This piece closes the tail of a driverless baggage vehicle between its two rounded corner skirts, and carries the charging block.

Heights are from the ground, widths from the vehicle's middle. The corner skirts begin at ±310 mm. The floor plate, 23 to 25.3 high, ends against the skirt's inner face, and the rear cover begins at 91. A steel tab 24 mm wide, which holds that cover, is welded to the skirt's inner face in the middle, from 72 high. Keep 20 mm clear of the ground.

The charging block is held from outside by two M5 screws at ±55, 60 high, with no access behind. Its four live studs come through at ±30, at 45 and 75 high; each ends in a metal flange 14 mm across at 48 V. The two on one side carry cable terminals that reach 10.5 mm from the stud's middle. Keep at least 2 mm of air between live parts and any other metal. The dock's sprung contacts press lightly on the block each time the vehicle charges. Water and dirt come off the floor.

A flat strip of 2.28 mm S235 is enough, because the floor plate's edge backs it along its whole length. It is 618 mm wide, which leaves a 1 mm seam at each corner skirt, and runs from 20.7 to 90 mm high.

The live studs decide the cut-outs. Holes of 26 mm round 14 mm flanges leave 6 mm of air, and 2.5 mm beside the two cable terminals. Upper and lower holes then stand 30 - 26 = 4 mm apart, and the upper ones leave only 2 mm to the top edge. These strips are thin, but the block's screws don't load them. The lowest edge of a hole is at 32 mm, clear of the weld to the floor.

Nobody can hold a nut behind the charging block, so self-clinching M5 nuts are pressed in at ±55. Laser cutting makes outline and holes in one go, with no bend at all. The strip is welded to the floor and powder coated with the tub.

CAD program (FreeCAD, mm):

```python
"""Tail skirt."""

import FreeCAD as App
import Part
from FreeCAD import Vector

SKIRT_T = 2.28
CLINCH = {4: (5.4, 7.9, 2), 5: (6.4, 8.7, 2)}  # self-clinching nuts: hole, body, height
SIDES = (1, -1)  # the far side first, then the near one
FORE = Vector(-1, 0, 0)
SKIRT_TOP = 90
SEAM = 1
TAIL_X = 620
TAIL_SEAM_Y = 310
FLOOR_Z = 23
SKIRT_LOW = FLOOR_Z - SKIRT_T
CHARGE_Z = 60
CONTACT_ROWS = 30
CONTACT_HOLES = 60
CHARGE_HOLES = 110


def grid(dy, dz):
    return [Vector(0, a * dy / 2, b * dz / 2) for a in SIDES for b in SIDES]


def holes(places, d, depth):
    """Round holes going fore from each place."""
    return [Part.makeCylinder(d / 2, depth, p, FORE) for p in places]


CHARGE_AT = Vector(TAIL_X, 0, CHARGE_Z)
CHARGE_SEATS = [Vector(0, s * CHARGE_HOLES / 2, 0) for s in SIDES]

skirt = Part.makeBox(
    SKIRT_T,
    2 * (TAIL_SEAM_Y - SEAM),
    SKIRT_TOP - SKIRT_LOW,
    Vector(TAIL_X - SKIRT_T, -(TAIL_SEAM_Y - SEAM), SKIRT_LOW),
)
skirt = skirt.cut(holes([CHARGE_AT + p for p in CHARGE_SEATS], CLINCH[5][0], SKIRT_T))
skirt = skirt.cut(holes([CHARGE_AT + p for p in grid(CONTACT_HOLES, CONTACT_ROWS)], 26, SKIRT_T))  # air round the live screws

result = skirt
Part.show(result)
```
